- In a robot's spring balancer this disc passes the push of two nested springs to a pull rod.
- Datum: the plane where the outer spring ends; "behind" is away from the springs.
- Outer spring: 324 outside, 244 inside, up to 54 kN.
- Inner spring: 236 outside, 176 inside, up to 31 kN. It ends 4 mm in front of the datum.
- Rod: 60 mm across, comes through the springs and ends 8 mm behind the datum, with an M24 thread in its end. The screw's head bears on a sleeve 56 across.
- The cylinder's bore is 332. Its end is 30 mm behind the datum when the rod is fully back, and has an opening of 120 in the middle, through which the sleeve and the screw's head pass.
- Both springs must stay centred as they work.
- Dry inside, lightly greased. 400 a year.

It is round all over, so it is turned from a sawn slice of C45.

The disc is 296 across, enough to support the outer spring's wire past its middle, and clears the bore by 18 mm. It is 24 thick and leaves 6 mm behind it.

On the front, a step of 240 and 4 high centres the outer spring and carries the inner one. A pilot of 172, reaching 18 in front, centres the inner spring with 2 mm of play on each side.

That pilot also thickens the hub to 42, with a 60.1 socket for the rod. Over the rod's end 16 mm of steel remain, sheared by 85 kN / (π × 60 × 16) = 28 MPa. Just outside the pilot, where the disc and step are 28 thick, bending reaches about 50 MPa. It is greatest round the socket's mouth, because the springs tilt the whole ring about the sleeve's edge: their moment of (54 kN × 114 mm + 31 kN × 75 mm) / 2π = 1.35 kN m stretches the mouth with about 120 MPa. C45 takes all three for a long life without heat treatment.

CAD program (CadQuery, mm):

```python
"""Piston."""

import cadquery as cq

LEAD_IN = 1
CLEARANCE = {3: 3.4, 4: 4.5, 5: 5.5, 6: 6.6, 8: 9, 10: 11, 12: 13.5, 16: 17.5, 24: 25}

ROD_D = 60
PISTON_D = 296
PISTON_T = 24
SPRING_STEP = (240, 4)
SPRING_PILOT = (172, 18)

pilot_r, pilot_z = SPRING_PILOT[0] / 2, -SPRING_PILOT[1]
step_r, step_z = SPRING_STEP[0] / 2, -SPRING_STEP[1]
piston_r = PISTON_D / 2
rod_r = (ROD_D + 0.1) / 2
screw_r = CLEARANCE[24] / 2
seat_z = 8

# (radius, level) corners of the outside, from the low end up
outside = [
    (pilot_r - LEAD_IN, pilot_z),
    (pilot_r, pilot_z + LEAD_IN),
    (pilot_r, step_z),
    (step_r - LEAD_IN, step_z),
    (step_r, step_z + LEAD_IN),
    (step_r, 0),
    (piston_r - LEAD_IN, 0),
    (piston_r, LEAD_IN),
    (piston_r, PISTON_T - LEAD_IN),
    (piston_r - LEAD_IN, PISTON_T),
]

# and of the bore, from the high end down
inside = [
    (screw_r + LEAD_IN, PISTON_T),
    (screw_r, PISTON_T - LEAD_IN),
    (screw_r, seat_z + LEAD_IN),
    (screw_r + LEAD_IN, seat_z),
    (rod_r, seat_z),
    (rod_r, pilot_z + LEAD_IN),
    (rod_r + LEAD_IN, pilot_z),
]

result = (
    cq.Workplane("XZ")
    .polyline(outside + inside)
    .close()
    .revolve(360, (0, 0, 0), (0, 1, 0))
)
```
